A foosball rod slides and turns in bushes of 8.3 mm bore, in two walls whose centres are 324 mm apart. Measured from its middle figure, it carries figures at 0 and ±95 mm, each held by a 2.9 mm tapping screw from one side. At +219 mm begins a handle with a socket 68 mm deep, whose screw crosses the rod 8 mm further in. At −219 mm begins a soft cap with a 9 mm deep bore and an inner barb, 7.5 mm wide, that lies 3 to 3.8 mm inside its mouth. A child may lean on the middle with 100 N, or twist with 2 Nm. Hands touch it daily. It may weigh 120 g, and 300,000 are needed a year.

The bushes call for an 8 mm rod, and socket and cap make it 515 mm long. Solid steel would weigh 203 g, so I use S355 tube with a 1.2 mm wall, at 104 g.

The lean gives 100 × 324 / 4 = 8,100 Nmm. On a section modulus of 38 mm³ that is 212 MPa. Where the middle figure's hole lies in the most stressed wall, the modulus drops to about 27 mm³ and the nominal stress rises to 300 MPa, still under the yield of 355. The peak at the hole's edge is higher and has to be tested. For that reason each figure's 2.4 mm hole pierces one wall only. The handle's hole goes through both, outside the bending span.

A groove 2 mm wide and 7.3 mm across lies 2 to 4 mm inside the cap's mouth, for the barb. Both ends have 0.4 mm chamfers to enter bushes and cap. The tube is sawn, turned, drilled in a jig and chrome plated against rust from hands.

The part in OpenSCAD (millimetres):

```openscad
// Rod. The middle figure sits at z = 0, the handle on the upper end. A figure's screw enters one wall, level with the axis.

$fn = 96;

ROD_D = 8;
ROD_WALL = 1.2;  // a tube
ROD_CHAMFER = 0.4;
MOUTH = 219;  // from the middle figure to handle and cap
CAP_D = 13;
CAP_DEPTH = 9;
NOTCH_D = 7.3;
NOTCH_W = 2;
NOTCH_Z = 3;
ROD_TIP = MOUTH + CAP_DEPTH;
SPOT_Z = 8;
SOCKET_L = 68;
ROD_BUTT = MOUTH + SOCKET_L;
STEEL_PILOT = 2.4;
FIGURE_PITCH = 95;
FIGURE_SPOTS = [-1, 0, 1];

module rod() {
    r = ROD_D / 2;
    bore_r = r - ROD_WALL;
    rotate_extrude()
        polygon([
            [bore_r, -ROD_TIP],
            [r - ROD_CHAMFER, -ROD_TIP],
            [r, -ROD_TIP + ROD_CHAMFER],
            [r, ROD_BUTT - ROD_CHAMFER],
            [r - ROD_CHAMFER, ROD_BUTT],
            [bore_r, ROD_BUTT]
        ]);
}

module notch() {
    translate([0, 0, -MOUTH - NOTCH_Z - NOTCH_W / 2])
        linear_extrude(NOTCH_W)
            difference() {
                circle(d = CAP_D);
                circle(d = NOTCH_D);
            }
}

module figure_pilots() {
    for (n = FIGURE_SPOTS)
        translate([0, 0, n * FIGURE_PITCH])
            rotate([0, -90, 0])
                cylinder(d = STEEL_PILOT, h = ROD_D);
}

module handle_pilot() {
    translate([0, 0, MOUTH + SPOT_Z])
        rotate([0, 90, 0])
            cylinder(d = STEEL_PILOT, h = 2 * ROD_D, center = true);
}

difference() {
    rod();
    notch();
    figure_pilots();
    handle_pilot();
}
```
